- Job: shut the belt room on the elbow of a welding arm, round a turning tube that carries the torch cable.
- Datum: the tube's axis, y across and z up, in mm.
- Cast rim: radius 88 about the datum and 52 about the motor at (130, −82), joined by a straight side and a hollow of radius 32 about (42, −120). It is 10 to 12 wide round both centres, wider along the straight side, and only 4.7 at the narrowest point of the hollow.
- M4 threads at (58.3, 58.3), (−28.2, 77.5), (−82.5, 0), (−28.2, −77.5), (113.9, −126.2) and (176.3, −73.8).
- Rubber gasket on the rim, 12 wide and 1 thick, squeezed to 0.8.
- Tube: 53.6 across, turns ±155°. A V-ring on it runs on this part's outer face, out to radius 32.
- Inside, screw heads turn 2 mm behind the rim's plane.
- IP65. The elbow is swung, so mass counts.
- 400 a year.

With screw heads turning 2 mm behind the rim, nothing may project inward, and the V-ring needs a smooth face outside. Both point to a plain flat sheet.

I choose aluminium 5052, 3 mm thick, because the elbow carries it: the same lid in steel would weigh nearly three times as much. Laser cutting follows the rim's curved outline without a tool, and powder coat finishes it.

The outline matches the casting, so the gasket is covered over its whole width. Eight 4.5 mm holes stand near the middle of the gasket's width and leave at least 2.7 mm to either edge. The tube passes through a 55 mm hole, which leaves 0.7 mm all round. It never rubs, and the V-ring closes the gap on the outer face.

Screws in the rim's six threads alone would miss IP65. Two gaps between them are too long: 150 mm past the hollow and 177 mm along the straight side, against 95 mm at most elsewhere. A 3 mm aluminium sheet presses this gasket only some 70 mm to either side of a screw, so water could get in at the middle of both. Two of the lid's eight holes therefore stand in these gaps, at (35, −82.5) and (120.1, −5.1), and with a screw in each no gap is over 95 mm. I ask the elbow's designer for M4 threads 10 mm deep at both places, and the gasket's designer for 4.5 mm holes; IP65 hangs on them.

The part in build123d (millimetres):

```python
"""Belt lid. The tube's axis, the brief's datum, runs along x at y = 0, z = 200; the outer face looks toward -x."""

import math
from typing import NamedTuple
from build123d import *

ELBOW_RISE = 200  # height of the tube's axis over the program's origin
STOCK = 3  # on cast faces that are machined
DRILL_POINT = 118
GASKET_GAP = 0.8
METRIC = {3: (0.5, 3.4, 6.5, 5.5, 2.5), 4: (0.7, 4.5, 8, 7, 3), 5: (0.8, 5.5, 10, 8.5, 4), 6: (1, 6.6, 11, 10, 5),
          8: (1.25, 9, 15, 13, 6), 10: (1.5, 11, 18, 16, 8), 12: (1.75, 13.5, 20, 18, 10), 20: (2.5, 22, 33, 30, 17)}


def front(x, y=0, z=0):
    """A plane that looks toward +x; it is drawn on in y and z."""
    return Plane((x, y, z), (0, 1, 0), (1, 0, 0))


def rear(x, y=0, z=0):
    return Plane((x, y, z), (0, 1, 0), (-1, 0, 0))


def above(z, x=0, y=0):
    return Plane((x, y, z), (1, 0, 0), (0, 0, 1))


def polar(radius, angle, centre=(0, 0)):
    return centre[0] + radius * math.cos(math.radians(angle)), centre[1] + radius * math.sin(math.radians(angle))


def sketch(outline, plane=Plane.XY):
    """The face inside an outline."""
    if len(outline) == 1:
        u, v, radius = outline[0]
        return plane * Face(Wire.make_circle(radius, above(0, u, v)))
    pairs = list(zip(outline, outline[1:] + outline[:1]))
    normals = [math.degrees(math.atan2(b[1] - a[1], b[0] - a[0]) - math.acos((a[2] - b[2]) / math.dist(a[:2], b[:2]))) for a, b in pairs]
    edges = []
    for k, (a, b) in enumerate(pairs):
        come, go = normals[k - 1], normals[k]
        sweep = (go - come) % 360 if a[2] > 0 else -((come - go) % 360)
        if a[2]:
            edges.append(Edge.make_three_point_arc(*(polar(a[2], come + sweep * f, a) for f in (0, 0.5, 1))))
        edges.append(Edge.make_line(polar(a[2], go, a), polar(b[2], go, b)))
    return plane * Face(Wire(edges))


def half_section(points):
    """A turned piece's section, from (radius, z) points; a third number chamfers that corner."""
    path = []
    for k, (radius, z, *chamfered) in enumerate(points):
        here = Vector(radius, 0, z)
        ways = [(Vector(points[i % len(points)][0], 0, points[i % len(points)][1]) - here).normalized() for i in (k - 1, k + 1)]
        path += [here + way * chamfered[0] for way in ways] if chamfered else [here]
    return Face(Wire.make_polygon(path))


def turned(points, plane=Plane.XY):
    return plane * Solid.revolve(half_section(points), 360, Axis.Z)


class Flat(NamedTuple):
    plane: Plane
    outline: list
    over: float = 2 * STOCK

    def solid(self):
        return Solid.extrude(sketch(self.outline, self.plane), self.plane.z_dir * self.over)


class Bore(NamedTuple):
    plane: Plane
    d: float
    depth: float
    lead: float = 0  # chamfer at the mouth: such a bore is a seat, held to H7
    over: float = 0

    def solid(self):
        r = self.d / 2
        mouth = [(r, -self.lead), (r + self.lead, 0)] if self.lead else []
        top = [(r + self.lead, self.over)] if self.over or not self.lead else []
        return turned([(0, -self.depth), (r, -self.depth), *mouth, *top, (0, self.over)], self.plane)


class Hole(NamedTuple):
    plane: Plane
    d: float  # drill or reamer
    depth: float  # at full diameter
    tap: float = 0
    thread: float = 0  # its depth
    pitch: float = 0
    reamed: bool = False
    sunk: float = 0  # diameter of the counterbore or spot face above the plane
    over: float = 0
    through: bool = False
    chamfer: float = 0  # at the mouth

    def solid(self):
        r, lift = self.d / 2, self.over or 1
        point = 0 if self.through else r / math.tan(math.radians(DRILL_POINT / 2))
        steps = [(0, -self.depth - point), (r, -self.depth)]
        if self.tap:
            steps = steps[:1] + [(self.tap / 2, -self.depth)] if self.through else steps + [(r, -self.thread), (self.tap / 2, -self.thread)]
            r = self.tap / 2
        top = [(r, 0), (self.sunk / 2, 0), (self.sunk / 2, lift)] if self.sunk else [(r, lift)]
        if self.chamfer:
            top = [(r, -self.chamfer), (r + self.chamfer, 0), (r + self.chamfer, lift)]
        return turned([*steps, *top, (0, lift)], self.plane)


def spot(plane, u, v, sunk=0):
    return Plane(plane.from_local_coords((u, v, -sunk)), plane.x_dir, plane.z_dir)


def tapped(plane, size, thread, through=False, pitch=0, over=0):
    pitch = pitch or METRIC[size][0]
    return Hole(plane, round(size - pitch, 2), thread if through else round(thread + 3 * pitch), size, thread, pitch, over=over, through=through)


def machine(features):
    """Takes the features out of the piece that is being built."""
    for kind in (Flat, Bore, Hole):
        if tools := [f.solid() for f in features if isinstance(f, kind)]:
            add(tools, mode=Mode.SUBTRACT)


class Screws(NamedTuple):
    """A pattern of screws: their heads bear on the seat, and their thread begins a grip below it."""
    size: int
    length: int
    grip: float
    seat: Plane
    spots: list
    standard: str = "ISO4762"

    def on(self, place):
        return self._replace(seat=Plane(place * Location(self.seat)))

    def places(self):
        return [Location(spot(self.seat, *s)) for s in self.spots]

    def clear(self, sunk=0, d=0):
        return [Hole(spot(self.seat, *s), d or METRIC[self.size][1], self.grip + 1, sunk=METRIC[self.size][2] * bool(sunk), over=sunk, through=True) for s in self.spots]

    def threads(self, through=0):
        depth = through or math.ceil(self.length - self.grip + 1.5 * METRIC[self.size][0])
        return [tapped(spot(self.seat, *s, self.grip), self.size, depth, bool(through)) for s in self.spots]


class Sheet(NamedTuple):
    """A sheet-metal piece: it stands on its plane. Holes are (u, v, diameter), windows are outlines."""
    plane: Plane
    thickness: float
    outline: list
    holes: list = []
    windows: list = []
    flanges: list = []
    radius: float = 0
    taps: list = []

    def panel(self, flange=None):
        part = flange or self
        openings = [[(u, v, d / 2)] for u, v, d in part.holes] + ([] if flange else self.windows)
        return Face(sketch(part.outline).outer_wire(), [sketch(o).outer_wire() for o in openings])


def fold(sheet):
    """Adds a sheet's face, its bends and its legs to the piece that is being built."""
    thick = Vector(0, 0, sheet.thickness)
    extrude(sheet.plane * sheet.panel(), sheet.thickness, dir=sheet.plane.z_dir)
    for flange in sheet.flanges:
        start, end = Vector(*flange.start), Vector(*flange.end)
        hinge = Axis(end + Vector(0, 0, sheet.thickness + sheet.radius if flange.angle > 0 else -sheet.radius), (start - end) * flange.angle)
        bend = Solid.revolve(Face(Wire.make_polygon([start, end, end + thick, start + thick])), abs(flange.angle), hinge)
        wall = Solid.extrude(Plane(end, start - end, (0, 0, 1)) * sheet.panel(flange), thick).rotate(hinge, abs(flange.angle))
        add([sheet.plane * bend, sheet.plane * wall])
    machine(sheet.taps)


def holes_for(screws, plane, d=0):
    """A screw pattern's clearance holes in a sheet that stands on the plane."""
    return [(*tuple(plane.to_local_coords(p.position))[:2], d or METRIC[screws.size][1]) for p in screws.places()]


BARREL_FROM = 46
BARREL_RADIUS = 88
J4_MOTOR_AT = (130, 118)
LOBE_RADIUS = 52
BELT_CASE = [(0, ELBOW_RISE, BARREL_RADIUS), (42, 80, -32), (*J4_MOTOR_AT, LOBE_RADIUS)]
LID_THICK = 3
LID_SCREWS = Screws(4, 12, LID_THICK + GASKET_GAP, rear(BARREL_FROM - GASKET_GAP - LID_THICK),
                    [(y, -z) for y, z in [polar(BARREL_RADIUS - 5.5, a, BELT_CASE[0]) for a in (45, 110, 180, 250)] + [polar(LOBE_RADIUS - 5, a, J4_MOTOR_AT) for a in (250, 10)]
                     + [(35, ELBOW_RISE - 82.5), (120.1, ELBOW_RISE - 5.1)]], "ISO7380")  # the last two part the long gaps at the hollow and along the straight side
GUIDE_D = 54


def steps(rounds, first=0, last=0):
    """A shaft's outside from its (diameter, from, to) lengths, with a chamfer at its first or last corner."""
    start, *corners, end = [(d / 2, z) for d, *span in rounds for z in span]
    return [(*start, first) if first else start, *corners, (*end, last) if last else end]


LID_PLANE = front(LID_SCREWS.seat.origin.X)
LID_SHEET = Sheet(LID_PLANE, LID_THICK, BELT_CASE, holes_for(LID_SCREWS, LID_PLANE) + [(0, ELBOW_RISE, GUIDE_D + 1)])
sheet = LID_SHEET

with BuildPart() as piece:
    fold(sheet)

result = piece.part
```
